- 20,000 a year, for a small desk robot that gets shaken by hand (10 g), dry indoors.
- Holds the cell, clamps the core board and presses the loudspeaker onto its gasket.
- Datum: ball centre, Z toward the display, Y up.
- Cell: 32 × 25 × 9 mm, 14 g, on a 0.5 mm pad, centred near Y −5. Leads leave its lower edge at X 13.5. The display's back is at Z 11.8; leave room for a 0.3 mm flex and 0.9 mm of swelling.
- Core board: front face at Z −5; 2 × 12 mm screws at X ±22, Y 0 pass through it into bosses behind.
- Loudspeaker: back at Z −10, reached through 3.1 mm holes in the board at X ±13, Y 4. The gasket pushes back with about 11 N.
- Memory card on the board, 11 mm wide: its free end at Y −5.7 must not creep out.
- Display socket at Y 14.2: a tool must reach its latch.

Three jobs along one axis suit a single tray, injection moulded in ABS and drawn along Z.

The pocket is 33.5 × 26 mm, which leaves 0.5 mm beside the cell and room for its leads. The floor's top is at Z 0.4, so the cell ends at Z 9.9, and 1.9 mm remains to the display for flex and swelling.

Sleeves of 4.4 mm run from the floor to the board around each screw, so the clamping force passes straight through them and does not bend the tray. Ribs across the sleeves steady them.

Two 2.6 mm posts go through the board to the loudspeaker. Each carries 5.5 N on a chamfered tip of 3.1 mm², under 2 MPa. A short rib stands on the board 0.3 mm from the card's end and keeps the card in its holder.

The rim has two notches: 5 mm wide for the leads, and 14 mm wide so that a tool reaches the display's latch.

CAD program (CadQuery, mm):

```python
"""Carrier. A tray for the cell. Its sleeves clamp the core board, and its posts press the loudspeaker onto the gasket."""

import math
import cadquery as cq

RIB = 1.0
DRAFT = 0.6
FIT = 0.1  # edge break of the screw holes, under the heads
LEAD_IN = 0.3
ROOT_R = 0.4  # at the roots of the loudspeaker posts, and round the pocket's floor
EAR_DRAFT = 3
CLEAR_D = 2.3
SLEEVE_D = 4.4
CORE_SCREW_X = 22
GUSSET_L = 11
POST_D = 2.6
SPEAKER_Y = 4  # the loudspeaker's centre, and its posts
SPEAKER_T = 10
SPEAKER_Z = -20  # its outlet face
CELL_L = 32
CELL_W = 25
CELL_Y, CELL_ROOM, CELL_LEAD_ROOM = -5, 0.5, 1
CARRIER_Z, CARRIER_RIM_Z, CARRIER_FLOOR, CARRIER_R = -1, 8, 1.4, 2
POCKET_L, POCKET_W = CELL_L + CELL_ROOM + CELL_LEAD_ROOM, CELL_W + 2 * CELL_ROOM
LEAD_NOTCH_X, LEAD_NOTCH_W, LEAD_NOTCH_H = 13.5, 5, 4
SOCKET_NOTCH_W, SOCKET_NOTCH_H = 14, 5  # lets a tool reach the latch of the display's socket
SPEAKER_POST_X = 13  # two posts pass through the core board and press the loudspeaker onto its gasket
CORE_Z = -6
CORE_T = 1
CARD_W = 11
CARD_OUT = 4
HOLDER_L = 11.4
CARD_AT = (0, 4, 180)
CORE_SCREWS = [(side * CORE_SCREW_X, 0) for side in (1, -1)]
SPEAKER_POSTS = [(side * SPEAKER_POST_X, SPEAKER_Y) for side in (1, -1)]


def tan(degrees):
    return math.tan(math.radians(degrees))


def drafted(d, small_z, large_z, small_edge=0.0, large_edge=0.0):
    """A round boss or core pin along Z, d across at its small end; a boss's tip is chamfered, a pin flares into a lead-in."""
    sense = math.copysign(1, large_z - small_z)
    small, large = d / 2, d / 2 + abs(large_z - small_z) * tan(DRAFT)
    tip = [(small - small_edge, small_z), (small, small_z + sense * small_edge)] if small_edge else [(small, small_z)]
    root = [(large, large_z - sense * large_edge), (large + large_edge, large_z)] if large_edge else [(large, large_z)]
    return (
        cq.Workplane("XZ")
        .polyline([(0, small_z), *tip, *root, (0, large_z)])
        .close()
        .revolve(360, (0, 0, 0), (0, 1, 0))
    )


def rib(length, top, foot):
    """A drafted rib along X that rises from foot to top, RIB thick at the top."""
    grown = 2 * abs(top - foot) * tan(DRAFT)
    return (
        cq.Workplane("XY", origin=(0, 0, foot))
        .rect(length + grown, RIB + grown)
        .extrude(top - foot, taper=DRAFT)
    )


def rounded(length, width, r):
    """A rectangle with rounded corners."""
    return cq.Sketch().rect(length, width).vertices().fillet(r)


floor_z, board_z = CARRIER_Z + CARRIER_FLOOR, CORE_Z + CORE_T
thick = RIB + 2 * (CARRIER_RIM_Z - floor_z) * tan(DRAFT)

carrier = (
    cq.Workplane("XY", origin=(0, CELL_Y, CARRIER_Z))
    .placeSketch(rounded(POCKET_L + 2 * thick, POCKET_W + 2 * thick, CARRIER_R))
    .extrude(CARRIER_RIM_Z - CARRIER_Z, taper=DRAFT)
)
ears = (
    cq.Workplane("XY", origin=(0, 0, CARRIER_Z))
    .placeSketch(rounded(2 * CORE_SCREW_X + SLEEVE_D + 2 * RIB, GUSSET_L + 2 * RIB, CARRIER_R))
    .extrude(CARRIER_FLOOR, taper=DRAFT)
)
carrier = carrier.union(ears)

post = drafted(POST_D, SPEAKER_Z + SPEAKER_T, CARRIER_Z, small_edge=LEAD_IN)
for x, y in SPEAKER_POSTS:
    carrier = carrier.union(post.translate((x, y, 0)))
carrier = (
    carrier.edges("%CIRCLE")
    .filter(lambda e: abs(e.Center().z - CARRIER_Z) < 1e-3 and e.radius() < 0.6 * POST_D)
    .fillet(ROOT_R)
)

sleeve = drafted(SLEEVE_D, board_z, CARRIER_Z)
gusset = rib(GUSSET_L, board_z, CARRIER_Z).rotate((0, 0, 0), (0, 0, 1), 90)
for x, y in CORE_SCREWS:
    carrier = carrier.union(sleeve.translate((x, y, 0))).union(gusset.translate((x, y, 0)))

# A foot on the core board, which also keeps the memory card in
foot_y = CARD_AT[1] - HOLDER_L / 2 - CARD_OUT - LEAD_IN - RIB / 2
carrier = carrier.union(rib(CARD_W, board_z, CARRIER_Z).translate((-CARD_AT[0], foot_y, 0)))

pocket = (
    cq.Workplane("XY", origin=(0, CELL_Y, CARRIER_RIM_Z))
    .placeSketch(rounded(POCKET_L + thick - RIB, POCKET_W + thick - RIB, CARRIER_R - RIB))
    .extrude(floor_z - CARRIER_RIM_Z, taper=DRAFT)
    .faces("<Z")
    .edges()
    .fillet(ROOT_R)
)
carrier = carrier.cut(pocket)

for x, side, width, depth in ((LEAD_NOTCH_X, -1, LEAD_NOTCH_W, LEAD_NOTCH_H), (0, 1, SOCKET_NOTCH_W, SOCKET_NOTCH_H)):
    notch = (
        cq.Workplane("XY", origin=(x, CELL_Y + side * POCKET_W / 2, CARRIER_RIM_Z))
        .rect(width, 4 * RIB)
        .extrude(-depth, taper=EAR_DRAFT)
    )
    carrier = carrier.cut(notch)

screw_hole = drafted(CLEAR_D, board_z, floor_z, large_edge=FIT)
for x, y in CORE_SCREWS:
    carrier = carrier.cut(screw_hole.translate((x, y, 0)))

result = carrier
```
